This is the bottom front member of a welded machine frame, 1,110 mm long over the posts' outer faces. Measured from its left end:
- Levelling feet with M12 studs come up from below at 20 and 1,090, in the middle of the width. Each stud reaches 25 mm above the sill's underside.
- Posts 40 mm square stand on top at 20, 697 and 1,090.
- Cross members butt against the rear face at 20, 406, 776, 916 and 1,090. The tallest is 40 mm high, flush top and bottom.

Allow for half the machine's weight, 490 N, in the middle between the feet. The hall is humid and dusty. We need 200 a year.

The posts and the tallest cross members are 40 mm, so a 40 × 40 tube lets every joint close flush with plain square cuts. With 490 N in the middle of 1,070 mm the moment is 131 N m. A 2 mm wall has a section modulus of about 3,500 mm³, so the stress is 37 MPa, and the sag is under 1 mm.

S235 tube saws and welds easily. The only machining is two 13 mm holes through the lower wall, drilled in a jig, which leave the M12 studs half a millimetre all round. The upper wall stays whole under the posts, and the 36 mm inside has room for a nut on each stud. The ends are cut square and take standard plugs against the dust. Powder coat follows once the frame is welded.

CAD program (build123d, mm):

```python
"""Front sill."""

from build123d import *

RIGHT = (1, 0, 0)
BACK = (0, 1, 0)
UP = (0, 0, 1)
DOWN = (0, 0, -1)
AXES = {"X": RIGHT, "Y": BACK, "Z": UP}
SECTIONS = {"X": Plane.YZ, "Y": Plane.ZX, "Z": Plane.XY}
CUT = Mode.SUBTRACT
STANDING = (Align.CENTER, Align.CENTER, Align.MIN)
CLEAR = {3: 3.4, 4: 4.5, 5: 5.5, 6: 6.6, 8: 9, 12: 13}  # clearance holes
TUBE, WALL, CORNER = 40, 2, 4
HALF = TUBE / 2
LENGTH = 1110
FOOT_XS = (HALF, LENGTH - HALF)


def barrel(d, start, way, length, mode=Mode.ADD):
    """A cylinder that runs from a point along a way, added to or cut from the part being built."""
    with Locations(facing(start, way)):
        Cylinder(d / 2, length, align=STANDING, mode=mode)


def facing(at, way=UP, x=None):
    """The place whose z points along way."""
    return Location(Plane(at, x_dir=x or (BACK if way[0] else RIGHT), z_dir=way))


def drilled(axis, along, side, d, across=(0, 0, 0), half=HALF):
    """A hole in one wall of a tube: its mouth, the drill's way and its diameter."""
    return Vector(AXES[axis]) * along + Vector(side) * half + Vector(across), tuple(-v for v in side), d


def stock(axis, length, holes=(), size=(TUBE, TUBE), wall=WALL, corner=CORNER):
    return dict(axis=axis, length=length, holes=holes, size=size, wall=wall, corner=corner)


def tube(axis, length, holes, size, wall, corner):
    """A length of rectangular tube along an axis, with holes in its walls."""
    with BuildPart() as part:
        with BuildSketch(SECTIONS[axis]):
            RectangleRounded(*size, corner)
            RectangleRounded(size[0] - 2 * wall, size[1] - 2 * wall, corner - wall, mode=CUT)
        extrude(amount=length)
        for mouth, way, d in holes:
            barrel(d, mouth, way, wall + 1, CUT)
    return part.part


FOOT_HOLES = [drilled("X", x, DOWN, CLEAR[12]) for x in FOOT_XS]
FRONT_SILL = stock("X", LENGTH, FOOT_HOLES)

result = tube(**FRONT_SILL)
```
